Two legs let a lift's fork down into an ultrasonic bath, with a die on it. Each leg hangs from a cross tube and holds one prong of the fork. Heights are from the underside of the fork.

- At the bottom, a 50 mm square prong runs forward, its end cut at 45 degrees.
- A cross tie meets the leg's inner side, centred at 653 mm.
- The upper cross tube's underside is at 833 mm.
- Fore and aft, a transducer box behind and a moving lid in front leave 80 mm, and each needs a gap.
- Load: 130 kg for both legs, up to 415 mm in front of the leg's middle.
- The bending of the legs may lower that load by 2.5 mm at most.
- The lower 465 mm is dipped in hot alkaline liquid, where cavitation strips coats.
- 24 a year.

Stiffness decides this part. Each leg carries 1,275 x 415 / 2 = 265 N m, nearly constant over the 628 mm between prong and tie.

A stainless 304 tube of 50 x 50 x 3 has a second moment of area of 195,000 mm⁴. With the bending above the tie added, it turns by 0.0047 rad at the bottom, which lowers the load 2.0 mm. With a 2 mm wall the figure would be 2.7 mm, over the limit. Stress is only 34 MPa. A deeper tube would be stiffer, but 50 mm leaves 30 mm of the 80 mm for the two gaps.

The bare stainless has no coat to lose. The tube is 833 mm long on its rear face. The top is sawn square to butt under the cross tube. The bottom is mitred at 45 degrees, so that leg and prong join over the whole section at the point of full bending. It is then TIG welded and passivated.

CAD program (CadQuery, mm):

```python
"""Carrier leg, lying along x about its middle: the mitred bottom is at -x, the front at +y."""

from math import radians, tan
import cadquery as cq

CARRIER_TUBE = (50, 50, 2)
FORK_TUBE = (50, 50, 3)
CARRIER = CARRIER_TUBE[0]
DECK_Z = 890
DECK_T = 2
ROLLER_Z = 930
STOP_DROP = ROLLER_Z - DECK_Z - DECK_T
LIFT_STROKE = 550
LOW_Z = 942
BEAM_PITCH = 205
HIGH_Z = LOW_Z + BEAM_PITCH
PLATFORM_T = 3
BATH_Z = ROLLER_Z - LIFT_STROKE
FORK_TOP = BATH_Z - STOP_DROP - PLATFORM_T
SIDES = (-1, 1)


def tube(section, length, start=0, end=0):
    """Box section along x about its middle. Its -y face keeps the length; start and end are mitre angles."""
    w, h, wall = section
    bore = cq.Workplane("XY").box(length, w - 2 * wall, h - 2 * wall).edges("|X").fillet(wall)
    body = cq.Workplane("XY").box(length, w, h).edges("|X").fillet(2 * wall).cut(bore)
    for s, angle in zip(SIDES, (start, end)):
        if angle:
            wedge = (
                cq.Workplane("XY")
                .polyline([
                    (s * length / 2, -w / 2),
                    (s * length / 2, w / 2),
                    (s * (length / 2 - w * tan(radians(angle))), w / 2),
                ])
                .close()
                .extrude(h, both=True)
            )
            body = body.cut(wedge)
    return body


def span(ends):
    return ends[1] - ends[0]


LEG_Z = (FORK_TOP - CARRIER, HIGH_Z - CARRIER / 2)
section = FORK_TUBE
length = span(LEG_Z)
start = 45
end = 0

result = tube(section, length, start, end)
```
